Job: a flat seat between a survey camera and the square tube that carries it on a rover's tilting head. The lens must sit at the height of the tilt axis.

Datum: tilt axis, x toward the lens, y across.
- Camera: belly 27 mm below the axis, 64 mm wide, from x -63 to x 37. Its front piece, 60 mm wide, runs on to x 56 with its underside 25.5 mm below the axis. Two 1/4-20 threads, 8 mm deep, at x ±9.
- Tube: top face 30 mm below the axis, 45 mm in x and 54 in y, with a 4 mm wall and 6.6 mm holes at x ±9. Half-inch screws (12.7 mm) come up through it.
- Weight of camera and lens: up to 0.95 kg.
- The part must not stick out beyond the camera.
- 10 a year.

Between belly and tube there is a gap of 3 mm, so the part is a plate of 3 mm sheet. I take 5052-H32, laser-cut, with no bends and no machining.

The same 3 mm also makes the screws right. Tube wall and plate take up 7 of their 12.7 mm, and 5.7 mm enters the camera. Without the plate 8.7 mm would go into a thread 8 mm deep, and the screw would bottom before it clamped.

The tube supports only 45 mm of a long camera. The plate runs from x -60 to x 52 and is 50 mm wide, so it backs nearly the whole belly and stays inside the camera's outline. Its front 15 mm lie under the front piece, 1.5 mm clear of it, and carry nothing. Toward the back it narrows to 34 mm. Corners are rounded to 5 mm. Two 6.6 mm holes at x ±9 pass the screws.

The part in CadQuery (millimetres):

```python
"""Camera plate. z = 0 is its underside, 30 mm below the tilt axis; x = 0 is at the axis, and y = 0 is the camera's middle."""

import cadquery as cq

THICK = 3
CLEAR = {3: 3.4, 4: 4.5, 5: 5.5, 6: 6.6}  # ISO 273 clearance holes
CAMERA_SCREWS, CAMERA_PLATE_X, CAMERA_PLATE_W = (-9, 9), (-60, 52), 50

(rear, front), half = CAMERA_PLATE_X, CAMERA_PLATE_W / 2
plate = (
    cq.Workplane("XY")
    .polyline([(rear, -half + 8), (-25, -half), (front, -half), (front, half), (-25, half), (rear, half - 8)])
    .close()
    .extrude(THICK)
    .edges("|Z")
    .fillet(5)
    .faces(">Z")
    .workplane(origin=(0, 0, THICK))
    .pushPoints([(x, 0) for x in CAMERA_SCREWS])
    .hole(CLEAR[6])
)

result = plate
```
